This cover closes the lower end of a magnetic gripper's air cylinder and lets its magnets pull steel sheet through it. Heights are from the cylinder tube's end face, which seats on it. The tube has a 36.5 mm recess, in which a loose partition plate must rest 12.9 mm up. Four M5 screws on a 38 mm square reach 7.5 mm down. The magnets, 31.4 mm across with 1.7 mm edge radii, stop 19.4 mm down; the sheet lies at 21.5 mm. Their carrier's guide ring, 31.8 mm across, then stands 5.7 to 8.2 mm down. A rubber ring, 39 mm inside with a 37 mm lip in its upper 2.5 mm, surrounds the magnets from 15.5 mm down to the sheet. Below the guide ring enters air of 0.6 MPa from an R 1/8 fitting, 5 million times. A bracket's M5 pairs, 15 mm apart, sit 5.8 mm down on three flats, 25 mm from the axis. 2,000 a year.

The magnets must pull through a wall that also holds air, so it is thin and non-magnetic: 6061-T6, turned from square bar, milled, tapped and anodised.

- The 2.1 mm between magnet and sheet splits into 0.5 mm of running clearance, a 1.1 mm floor (0.9 mm in its dished middle) and 0.5 mm by which the rubber stands proud. As a clamped disc the floor sees 0.75 x 0.6 x 16² / 1.1² = 95 MPa, against about 115 MPa for ten million cycles. Its 2 mm corner radius follows the magnets' edges.
- The guide bore is 32 mm. The spigot outside it, 36.42 mm, centres the tube, carries an O-ring and supports the partition.
- A 39.6 mm boss with a 37.6 mm groove stretches the rubber by 0.6 mm and holds its lip.
- The port's bottom comes within 0.9 mm of the bore. Both sides carry the same pressure. A 2 mm drilling, set 2 mm below the port's axis, enters under the guide ring.

The model, in build123d:

```python
"""Magnet cover. Guides the magnets down to its thin floor, and carries the release port. The bumper bears at z = 0."""

from collections import namedtuple
from math import radians, tan
from build123d import *

SQUARE = 50
CORNER_D = 66  # the corners are turned
EDGE = 0.3  # chamfer of the covers' edges
LEAD_IN = 0.5  # chamfer of spigots, sockets and shaft ends
SPIGOT_PLAY = 0.08  # on the diameter, off each spigot
DRILL_POINT = 118
Thread = namedtuple("Thread", "d pitch depth core core_depth mouth")
PORT = Thread(9.728, 0.907, 7.4, 8.6, 8.8, 10.6)
RELIEF_D, RELIEF_START, RELIEF_W = 10, 5.6, 2.5
MOUNT = Thread(5, 0.8, 7, 4.2, 8.5, 5.8)  # M5, for the robot's bracket
ROD_THREAD = Thread(5, 0.8, 9.5, 4.2, 11.5, 5.6)  # M5
MOUNT_PITCH = 15
SIDES = (0, 90, 180, 270)  # port face, right, back, left
MOUNT_SIDES = SIDES[1:]
AIR_D = 2  # drillings from the ports to the chambers
ROD_PITCH = 38
GLAND_DEPTH, GLAND_W = 1.15, 2
RECESS_D = 36.5  # takes the partition and the magnet cover's spigot
BUMPER_ID = 39
BUMPER_H = 6
BUMPER_LIP_ID, BUMPER_LIP_H = 37, 2.5
BUMPER_PROUD = 0.5  # beyond the floor's rim; stretch and the magnets' pull take 0.15 of it
BASE_H = 15.5
BASE_PORT_X, BASE_PORT_Z = -9, 8.1
BASE_AIR_Z = BASE_PORT_Z - 2
BASE_AIR_DEPTH = 15  # from the port face
BASE_MOUNT_Z = 9.7
BASE_SPIGOT_H = 12.9
BASE_GLAND_Z = BASE_H + 3.5
GUIDE_BORE, FLOOR, FLOOR_R = 32, 1.1, 2
DISH_D, DISH_H = 20, 0.2  # a flat cone in its outside, for a thin sheet's bow (0.2) and the floor's own bulge (0.08)
BOSS_H = BUMPER_H - BUMPER_PROUD
BOSS_D, BOSS_GROOVE_D, BOSS_LEAD = BUMPER_ID + 0.6, BUMPER_LIP_ID + 0.6, 0.8  # the bumper is stretched by 1.5 %
UP = (Align.CENTER, Align.CENTER, Align.MIN)
DOWN = (Align.CENTER, Align.CENTER, Align.MAX)
ROD_PLACES = [(x * ROD_PITCH / 2, y * ROD_PITCH / 2) for x, y in ((-1, -1), (1, -1), (1, 1), (-1, 1))]


def point_length(d):
    """Length of a twist drill's cone."""
    return d / 2 / tan(radians(DRILL_POINT / 2))


def half_section(*points):
    """Half section of a turned feature, from (diameter, z) points."""
    with BuildSketch(Plane.XZ) as section:
        with BuildLine():
            Polyline([(d / 2, z) for d, z in points], close=True)
        make_face()
    return section.sketch


def ring_section(inner_d, outer_d, z, height):
    """Half section of a ring or a groove whose lower face lies at z."""
    return half_section((inner_d, z), (outer_d, z), (outer_d, z + height), (inner_d, z + height))


def drilling(d, depth):
    """A drilled hole with its cone, from z = 0 downward."""
    with BuildPart() as hole:
        revolve(half_section((0, 0), (d, 0), (d, -depth), (0, -depth - point_length(d))))
    return hole.part


def tapped_hole(thread, flat=False):
    """Countersink, thread and core hole, from z = 0 downward."""
    tip = thread.core_depth + (0 if flat else point_length(thread.core))
    with BuildPart() as hole:
        revolve(half_section(
            (0, 0), (thread.mouth, 0), (thread.d, (thread.d - thread.mouth) / 2), (thread.d, -thread.depth),
            (thread.core, -thread.depth), (thread.core, -thread.core_depth), (0, -tip)))
    return hole.part


def air_port(flat=False):
    """A tapped port with the relief at its thread's end, from z = 0 downward."""
    with BuildPart() as port:
        add(tapped_hole(PORT, flat))
        with Locations((0, 0, -RELIEF_START)):
            Cylinder(RELIEF_D / 2, RELIEF_W, align=DOWN)
    return port.part


def on_side(side, across, z, out=SQUARE / 2):
    """A place on one of the four sides, with its z axis outward."""
    return Rot(0, 0, side) * Pos(across, -out, z) * Rot(90, 0, 0)


def mount_places(z):
    return [on_side(side, way * MOUNT_PITCH / 2, z) for side in MOUNT_SIDES for way in (-1, 1)]


def cover_block(height):
    """The square part of a cover, with turned corners and chamfered edges."""
    with BuildPart() as block:
        with BuildSketch():
            Rectangle(SQUARE, SQUARE)
            Circle(CORNER_D / 2, mode=Mode.INTERSECT)
        extrude(amount=height)
        levels = block.edges().group_by(Axis.Z)
        chamfer(levels[0] + levels[-1], EDGE)
    return block.part


spigot_d, top = RECESS_D - SPIGOT_PLAY, BASE_H + BASE_SPIGOT_H
with BuildPart() as cover:
    add(cover_block(BASE_H))
    # spigot with the seal's groove
    with Locations((0, 0, BASE_H)):
        Cylinder(spigot_d / 2, BASE_SPIGOT_H, align=UP)
    chamfer(cover.edges().sort_by(Axis.Z)[-1], LEAD_IN)
    revolve(ring_section(RECESS_D - 2 * GLAND_DEPTH, RECESS_D, BASE_GLAND_Z - GLAND_W / 2, GLAND_W), mode=Mode.SUBTRACT)
    # boss with the bumper's groove
    Cylinder(BOSS_D / 2, BOSS_H, align=DOWN)
    chamfer(cover.edges().sort_by(Axis.Z)[0], BOSS_LEAD)
    revolve(ring_section(BOSS_GROOVE_D, BOSS_D, -BUMPER_LIP_H, BUMPER_LIP_H), mode=Mode.SUBTRACT)
    # blind guide bore with its rounded corner, the floor's dish, and the threads of the tie rods
    with Locations((0, 0, top)):
        CounterSinkHole(GUIDE_BORE / 2, GUIDE_BORE / 2 + EDGE, top + BOSS_H - FLOOR, 90)
    floor = cover.faces().filter_by(Plane.XY).sort_by(Axis.Z)[1]
    fillet(floor.edges(), FLOOR_R)
    revolve(half_section((0, -BOSS_H), (DISH_D, -BOSS_H), (0, DISH_H - BOSS_H)), mode=Mode.SUBTRACT)
    with Locations([(x, y, BASE_H) for x, y in ROD_PLACES]):
        add(tapped_hole(ROD_THREAD), mode=Mode.SUBTRACT)
    # mounting threads
    with Locations(mount_places(BASE_MOUNT_Z)):
        add(tapped_hole(MOUNT), mode=Mode.SUBTRACT)
    # release port, and its drilling, which enters the bore under the wear ring
    with Locations(on_side(0, BASE_PORT_X, BASE_PORT_Z)):
        add(air_port(flat=True), mode=Mode.SUBTRACT)
    with Locations(on_side(0, BASE_PORT_X, BASE_AIR_Z)):
        add(drilling(AIR_D, BASE_AIR_DEPTH), mode=Mode.SUBTRACT)

result = cover.part
```
